A 0.7 kg battery lies in a dry box under a rigid bridge, and something soft between the two must stop it rattling when the machine is knocked or set down hard. The battery's top is a row of seven cells, 18.8 mm across at 18.9 mm pitch, lying side by side along the bridge; the bridge's flat underside is 135 mm long and 25 mm wide and stands 2.1 mm above the cells' crests. It must stay with the bridge when that is lifted off, and 20,000 are needed each year.

The gap of 2.1 mm has to be filled under pressure, and cells and mouldings vary by some tenths. Foam 3 mm thick is squeezed by 0.9 mm, or 30%, which leaves spring in hand both ways.

The outer cells' crests lie 3 × 18.9 = 57 mm from the middle. A length of 120 mm reaches 60 mm each way, so all seven cells are held. A width of 24 mm stays just inside the bridge's edges.

Self-adhesive sheet is die-cut to this plain rectangle. The adhesive keeps the pad on the bridge when the battery is changed, and no mould is needed.

The part in FreeCAD (millimetres):

```python
"""Battery pad."""

import FreeCAD as App
import Part
from FreeCAD import Vector

PAD_T = 3

BATTERY_PAD = (120, 24)

pad = Part.makeBox(*BATTERY_PAD, PAD_T, Vector(-BATTERY_PAD[0] / 2, -BATTERY_PAD[1] / 2, 0))

result = pad
Part.show(result)
```
